The rear brush of a pool robot is a row of eleven equal soft rings on a stiff tube. Design the ring.

- Tube: 40 mm outside diameter, 282 mm long, with three ribs along it at 120 degrees, each 3 mm wide and 1.2 mm high.
- The row fills the tube between two end flanges of 50 mm diameter.
- The tube's axis runs 40 mm above the floor. The fingers must sweep the floor, but the tracks carry the robot.
- About 46 rpm in both directions, on tile, concrete and liner.
- The rings must not slip round on the tube, and are pushed on by hand without glue.
- Chlorinated water up to 35 °C.
- 330,000 a year.

Eleven rings on 282 mm make each 25.6 mm long. That is short enough to mould in TPE and pull off along its axis: 0.6 degrees of draft narrows the bore only from 40.0 to 39.5 mm, which the rubber takes up as grip on the tube.

The band is 3 mm thick. Inside are nine grooves that fit the tube's ribs, leaving 1.5 mm over them. Three would drive it, but with nine the assembler finds a fit every 40 degrees.

Sixteen fingers reach a radius of 40 mm, so they just touch the floor and lift nothing. Each stands 17 mm free of the band and is 1.7 mm thick at one end, 1.2 mm at the other because of the draft, thin enough to bend in either direction. They stop 0.5 mm short of the ring's ends, so neighbouring rings butt on their bands and the fingers move separately.

The model, in CadQuery:

```python
"""Rear sleeve."""

import math
import cadquery as cq

REAR_BRUSH_HALF = 141
REAR_BRUSH_R = 40
TUBE_R = 20
SLEEVE_WALL = 3
FIN = 1.7
FINS = 16
TUBE_RIB = (3, 1.2)
SLEEVE_GROOVES = 9
REAR_SLEEVES = 11
DRAFT = 0.6


length = 2 * REAR_BRUSH_HALF / REAR_SLEEVES
radius = REAR_BRUSH_R

half, (rib, rib_height) = length / 2, TUBE_RIB
spread = length * math.tan(math.radians(DRAFT))

# The wall leans inward toward the top, inside and out
band = (
    cq.Workplane("XZ")
    .polyline(
        [
            (TUBE_R, -half),
            (TUBE_R + SLEEVE_WALL, -half),
            (TUBE_R + SLEEVE_WALL - spread, half),
            (TUBE_R - spread, half),
        ]
    )
    .close()
    .revolve(360, (0, 0, 0), (0, 1, 0))
)

fins = (
    cq.Workplane("XY", origin=(0, 0, 0.5 - half))
    .polarArray((TUBE_R + 1 + radius) / 2, 180 / FINS, 360, FINS)
    .rect(radius - TUBE_R - 1, FIN)
    .extrude(length - 1, taper=DRAFT)
)

# The grooves have their nominal size at the top and widen toward the bottom
grooves = (
    cq.Workplane("XY", origin=(0, 0, -half))
    .polarArray(TUBE_R + (rib_height - 2) / 2, 90, 360, SLEEVE_GROOVES)
    .rect(rib_height + 2 + 2 * spread, rib + 2 * spread)
    .extrude(length, taper=DRAFT)
)

result = band.union(fins).cut(grooves)
```
